- Front half of a child's two-lever handset; 50,000 a year.
- Datum: middle of the lower edge, on the seam; x across, y up, z forward.
- Back half: T-shaped seam, 120 wide to y 52, 74 wide from y 61 to 82, with a tongue 1.5 high set in 1.1. Its 2.6 tapping screws arrive at (±29.2, 72.4) and (±54, 38).
- Levers at x ±44: shank 5 × 5, pivot 3.5 across at y 43.5, z 17, reaching 4.5 inboard and 9.7 outboard. They swing 15 degrees each way and must stop there. A thumb pushes with 30 N at z 47.
- Centring springs, outboard of the shanks: legs 5 apart, reaching up to z 23.5. They need a fixed rib between their ends, above the levers' lugs at z 21.7.
- Switch board: front face z 12, 2.6 tapping screws at (±28, 43.5). It closes the levers in from behind.
- Cable bush: 7 mm neck through the top edge at x 0, z 0, half in each case half.

The levers decide this piece. Their stop is the end of a slot in the face, 5.6 by 10.3 mm. A raised bezel puts the slot's edge at z 26.6, which is 9.6 mm above the pivot. A 30 N thumb then presses that edge with 30 × 30 / 9.6 = 94 N, and the pivot takes the remaining 64. The face is 2.7 mm thick at the bezel to carry it.

Each pivot lies in two cheeks with seats 3.65 mm wide, open toward the back. The levers simply drop in, and the board on its two posts shuts them in. A 5 mm rib beside each lever gives the spring its fixed side.

The screw post at (−54, 38) has a flat on the side toward the lever. When the left lever is pulled to its stop, the outer leg of its spring, 0.9 mm wire at x −51.15, swings down to y 39 and would run 0.2 mm into a round post. The post can't move out far enough: at x −54.8 the mould steel between it and the side wall would thin from 0.5 mm at the rim to nothing at z 18.9. The flat lies at x −51.9, 0.3 mm clear of the wire, and runs the post's whole length so that it draws. It leaves 1.0 mm of plastic beside the pilot hole at the rim, against 1.5 elsewhere, so an overdriven screw would split the post there first. Both levers take the same spring.

I mould it in black ABS with 2.1 mm walls. All of it draws along z, grille and studs included. A rebate at the rim takes the back half's tongue, and four posts take the screws. Half a round notch at the top holds the bush.

The model, in build123d:

```python
"""Controller front."""

from functools import cache
from math import atan2, cos, degrees, radians, sin, tan
from build123d import *

DRAFT = 0.7  # degrees
PLAY = 0.1  # round a running pin, and between faces that rub
PILOT = 2.1
BOSS = 5.4
RELIEF = 0.7
CASE_HALF = [(60, 0, 6), (60, 52, 6), (37, 61, 4), (37, 82, 6)]
CASE_FRONT = 21
CASE_PANEL = 26
CASE_WALL = 2.1
PANEL_HALF = [(55, 5, 4), (55, 50.5, 3), (33, 59, 3)]
CASE_PAD = [(21, 62, 2), (34, 62, 2), (34, 79, 2), (21, 79, 2)]
GRILLE_AT, GRILLE_BAR, GRILLE_PITCH, GRILLE_BARS = (-7, 62.5), (50, 1.5), 2.9, 6
FIELD, BEZEL_HALF_W, BEZEL_Y, BEZEL_H, CASE_STUDS = (-30, 30, 12, 54, 2), 7.5, (16, 50.5), 0.6, [(33, 55), (50, 10)]
LEVER_X, LEVER_Y, LEVER_Z, LEVER_SWING = 44, 43.5, 17, 15
SHANK = 5
LEVER_PIVOT = 3.5
CASE_SCREWS = [(-29.2, 72.4), (29.2, 72.4), (-54, 38), (54, 38)]
BUSH_NECK = 7
BOARD_Z = 12
BOARD_SCREW_X = 28
LEVER_HUB_Z = (3.1, 7.9)
CENTRING_RIB = 5.45
CUT = Mode.SUBTRACT


def polar(radius, angle, centre=(0, 0)):
    return centre[0] + radius * cos(radians(angle)), centre[1] + radius * sin(radians(angle))


def bearing(start, end):
    return degrees(atan2(end[1] - start[1], end[0] - start[0]))


def both_sides(half, about="x"):
    """A whole outline from the half of it that lies on one side of an axis."""
    turned = [(p[0], -p[1], *p[2:]) if about == "x" else (-p[0], *p[1:]) for p in half if p[about == "x"]]
    return [*half, *turned[::-1]]


def outline(points, inset=0):
    """A sketch through corners (x, y) or (x, y, radius), drawn in by inset."""
    if sum(a[0] * b[1] - b[0] * a[1] for a, b in zip(points, points[1:] + points[:1])) < 0:
        points = points[::-1]
    corners = []
    for before, here, after in zip(points[-1:] + points[:-1], points, points[1:] + points[:1]):
        turn = (bearing(here, after) - bearing(before, here) + 180) % 360 - 180
        at = polar(inset / cos(radians(turn / 2)), bearing(before, here) + turn / 2 + 90, here)
        corners.append((at, max(here[2] - inset * (1 if turn > 0 else -1), 0.8) if len(here) > 2 and inset else here[2] if len(here) > 2 else 0))
    with BuildSketch() as sketch:
        Polygon(*[at for at, _ in corners], align=None)
        for at, radius in corners:
            if radius:
                fillet(sketch.vertices().sort_by_distance((*at, 0))[0], radius)
    return sketch.sketch


def frame(x0, x1, y0, y1, radius=0):
    return outline([(x, y, radius) for x, y in ((x0, y0), (x1, y0), (x1, y1), (x0, y1))])


def oval(at, width, height, turned=0):
    """A slot with round ends; a disc if width and height are the same."""
    with BuildSketch() as sketch:
        with Locations(at):
            Circle(width / 2) if width == height else SlotOverall(width, height, rotation=turned)
    return sketch.sketch


def block(sketch, start, end, plane=Plane.XY, draft=0):
    """The sketch extruded from one level of a plane to another; with draft it narrows on the way."""
    with BuildPart() as part:
        for face in sketch.faces():
            extrude(face if face.normal_at().Z > 0 else -face, abs(end - start), taper=draft)
    return plane.offset(start).location * (part.part if end > start else part.part.mirror(Plane.XY))


def turned(points, at=(0, 0), plane=Plane.XY):
    """A body of revolution about the plane's normal, from its half section (radius, level)."""
    section = outline(points).rotate(Axis.X, 90)
    with BuildPart() as part:
        revolve(section, Axis.Z)
    return plane.location * Pos(*at) * part.part


def post(at, start, end, diameter, plane=Plane.XY, draft=DRAFT):
    """A round post, or the pin that cores a hole: of that diameter at its end, and wider toward its start."""
    root = diameter / 2 + abs(end - start) * tan(radians(draft))
    return turned([(0, start), (root, start), (diameter / 2, end), (0, end)], at, plane)


def rod(at, start, end, diameter, plane=Plane.XY):
    return post(at, start, end, diameter, plane, 0)


def box(x0, x1, y0, y1, z0, z1):
    return block(frame(x0, x1, y0, y1), z0, z1)


def pair(y):
    return -y, y


CASE, PANEL = both_sides(CASE_HALF, "y"), both_sides(PANEL_HALF, "y")
CASE_TOP, LIP = CASE_HALF[-1][1], 1.5


def bush_seat():
    return rod((0, 0), 3 - CASE_TOP, -CASE_TOP - 1, BUSH_NECK, Plane.XZ)


def case_front_room():
    ceiling = CASE_FRONT - CASE_WALL
    return [block(outline(CASE, CASE_WALL), 0, ceiling, draft=1),
            *[block(outline(plan, CASE_WALL), ceiling, CASE_PANEL - CASE_WALL, draft=3) for plan in (PANEL, CASE_PAD)]]


@cache
def make_controller_front():
    inside = CASE_PANEL - CASE_WALL
    with BuildPart() as front:
        add(block(outline(CASE), 0, CASE_FRONT, draft=1))
        fillet(front.faces().sort_by(Axis.Z)[-1].edges(), 2.4)
        add(block(outline(PANEL), CASE_FRONT - CASE_WALL, CASE_PANEL, draft=3))
        fillet(front.faces().sort_by(Axis.Z)[-1].edges(), 1)
        # grille and raised pad on the upper block
        for k in range(GRILLE_BARS):
            add(block(oval(polar(k * GRILLE_PITCH, 90, GRILLE_AT), *GRILLE_BAR), CASE_FRONT, CASE_FRONT + RELIEF, draft=10))
        add(block(outline(CASE_PAD), CASE_FRONT - CASE_WALL, CASE_PANEL, draft=3))
        # field for the label, bezels of the levers, and studs
        add(block(frame(*FIELD), CASE_PANEL - 0.4, CASE_PANEL + 1), mode=CUT)
        for side in pair(1):
            x = side * LEVER_X
            add(block(frame(x - BEZEL_HALF_W, x + BEZEL_HALF_W, *BEZEL_Y, 2), CASE_PANEL, CASE_PANEL + BEZEL_H, draft=10))
            add([post((side * sx, sy), CASE_PANEL - 0.2, CASE_PANEL + RELIEF, 1.6, draft=25) for sx, sy in CASE_STUDS])
        skin = front.part
        add(case_front_room(), mode=CUT)
        add(block(outline(CASE, CASE_WALL / 2), 0, LIP + PLAY), mode=CUT)
        for side in pair(1):
            x, face = side * LEVER_X, CASE_PANEL + BEZEL_H
            reach = (face - LEVER_Z) * tan(radians(LEVER_SWING)) + SHANK / 2 / cos(radians(LEVER_SWING))  # the slot's ends stop the lever
            add(box(x - SHANK / 2 - 0.3, x + SHANK / 2 + 0.3, LEVER_Y - reach, LEVER_Y + reach, inside - 1, face + 1), mode=CUT)
            # two cheeks with open seats for the pivot, and a rib between the centring spring's legs
            inner, outer = x - side * (SHANK / 2 + 0.3), x + side * (LEVER_HUB_Z[1] + PLAY)
            for start, way in ((inner, -side), (outer, side)):
                add(block(frame(*sorted((start, start + way * 1.7)), LEVER_Y - 6, LEVER_Y + 6), inside, LEVER_Z - 2, draft=DRAFT))
            add(block(oval((LEVER_Y, LEVER_Z - 3), 6 + LEVER_PIVOT + 0.15, LEVER_PIVOT + 0.15, 90), inner - side * 2, outer + side * 2, Plane.YZ),
                mode=CUT)
            add(box(2 * x - inner, outer + side, LEVER_Y - SHANK / 2, LEVER_Y + SHANK / 2, LEVER_Z + CENTRING_RIB, inside))
            add(post((side * BOARD_SCREW_X, LEVER_Y), inside, BOARD_Z, BOSS - 0.2))
            add(post((side * BOARD_SCREW_X, LEVER_Y), BOARD_Z, inside, PILOT - 0.15, draft=0.5), mode=CUT)
        for at in CASE_SCREWS:
            add(post(at, CASE_PANEL - 1, 0, BOSS - 0.2, draft=0.5) & skin)
            add(post(at, 0, CASE_FRONT - 3, PILOT - 0.2, draft=0.5), mode=CUT)
        # a flat on the lower left post clears the outer leg of the lever's spring
        flat, y = -LEVER_X - LEVER_HUB_Z[1], CASE_SCREWS[2][1]
        add(box(flat, flat + 1, y - 2.9, y + 2.9, -1, inside), mode=CUT)
        add(bush_seat(), mode=CUT)
    return front.part


result = make_controller_front()
```
